Ten keys on a welding robot's handle are pressed with gloves on, among dust and splashes. This part lies between a circuit board and a slotted panel and works the switches.

Datum: the panel's centre (across, along), heights from the board.
- Panel: underside at 3 mm, outside at 5.5; its pocket is 43.2 × 57.6 with rounded corners
- Windows: four of 18.1 × 10.6 at (±10.2, ±20.5); five of 10.1 × 8.1 at (−14, 6), (0, 6), (−14, −6.5), (0, −6.5), (14, −6.5); one Ø11.1 at (14, 6)
- The four large windows have their outermost corner rounded to 6.3
- A switch under each key needs 2.25 mm of height
- Two screw heads, Ø5.7 × 1.65, at (0, ±22)
- Keys stand at least 2 mm out of the panel
- 500 a year

Ten separate buttons would leave ten gaps for dust. One silicone mat closes them all and brings its own springs, so it is compression moulded in one piece.

The mat is 42.6 × 57 mm, and its ribs and rim are 3.2 mm thick. The space between board and panel is 3 mm, so the ribs between the keys are clamped there and hold it without screws. A thickness of 3 mm leaves no squeeze, and a mat moulded 0.1 mm thin then lies loose and lets splashes creep round its edge. With 0.2 mm more, 6% of the thickness, even the thin one is squeezed. The 0.2 mm lies on the board's side, so keys, webs and switch rooms keep their heights above the board.

Each key is 8 mm high from the board, so it stands 2.5 mm out of the panel, and has 0.3 mm of play in its window. It hangs on a web 1 mm wide and 0.5 mm thick, which lets it move down and pushes it back. The web lies level with the mat's front, so the mould's core can form all the space below from one side.

Under each key a 2.25 mm room takes the switch. Two pockets, Ø6.6 × 2.2, clear the screw heads. The keys' top edges are rounded by 0.8 mm for gloves.

The model, in build123d:

```python
"""Keypad. A silicone mat with ten keys; its z points out of the grip, its y along the grip.

The panel's centre is at x = 0, y = -123, and the board's face at z = 0.
"""

from build123d import *

BOARD_T = 1.6
CORE_FLAT = 16.9
PANEL_Z = -123
KEY_TOP = -31.5
WIDE_KEYS, WIDE_KEY = [(x, z) for x in (-10.2, 10.2) for z in (-102.5, -143.5)], (17.5, 10)
SMALL_KEYS, SMALL_KEY = [(-14, -117), (0, -117), (-14, -129.5), (0, -129.5), (14, -129.5)], (9.5, 7.5)
ROUND_KEY, ROUND_KEY_D = (14, -117), 10.5
MAT_SIZE, MAT_R, MAT_T, KEY_WEB, SWITCH_ROOM = (42.6, 57), 7.5, 3, (1, 0.5), 2.25
MAT_SQUEEZE = 0.2  # of ribs and rim, which are drawn at their free thickness
KEY_BOARD_SCREWS = (-101, -145)
KEY_SPACER = 5
KEY_BOARD_Y = -CORE_FLAT - KEY_SPACER
UP = (Align.CENTER, Align.CENTER, Align.MIN)


def key_sketch(grow=0.0):
    with BuildSketch() as keys:
        with Locations(*SMALL_KEYS):
            RectangleRounded(SMALL_KEY[0] + grow, SMALL_KEY[1] + grow, 1.5 + grow / 2)
        with Locations(ROUND_KEY):
            Circle((ROUND_KEY_D + grow) / 2)
        for x, z in WIDE_KEYS:
            with BuildSketch(mode=Mode.PRIVATE) as key:
                with Locations((x, z)):
                    Rectangle(WIDE_KEY[0] + grow, WIDE_KEY[1] + grow)
                corners = key.vertices().sort_by_distance((0, PANEL_Z, 0))
                fillet(corners[:3], 1.5 + grow / 2)
                fillet(key.vertices().sort_by_distance((0, PANEL_Z, 0))[-1], 6 + grow / 2)
            add(key.sketch)
    return keys.sketch


def mat_sketch(grow=0.0):
    with BuildSketch() as mat:
        with Locations((0, PANEL_Z)):
            RectangleRounded(MAT_SIZE[0] + grow, MAT_SIZE[1] + grow, MAT_R + grow / 2)
    return mat.sketch


with BuildPart() as part:
    extrude(mat_sketch(), MAT_T)
    extrude(key_sketch(), KEY_BOARD_Y - BOARD_T - KEY_TOP)
    fillet(part.edges().group_by(Axis.Z)[-1], 0.8)
    # Each key hangs on a thin web over its switch; the ribs between them are clamped by panel and board
    extrude(key_sketch(2 * KEY_WEB[0]) - key_sketch(), MAT_T - KEY_WEB[1], mode=Mode.SUBTRACT)
    extrude(key_sketch(), SWITCH_ROOM, mode=Mode.SUBTRACT)
    # Ribs and rim reach past the board's face, which squeezes them
    extrude(mat_sketch() - key_sketch(2 * KEY_WEB[0]), -MAT_SQUEEZE)
    with Locations(*((0, z, -MAT_SQUEEZE) for z in KEY_BOARD_SCREWS)):
        Cylinder(3.3, 2 + MAT_SQUEEZE, align=UP, mode=Mode.SUBTRACT)

result = part.part
```
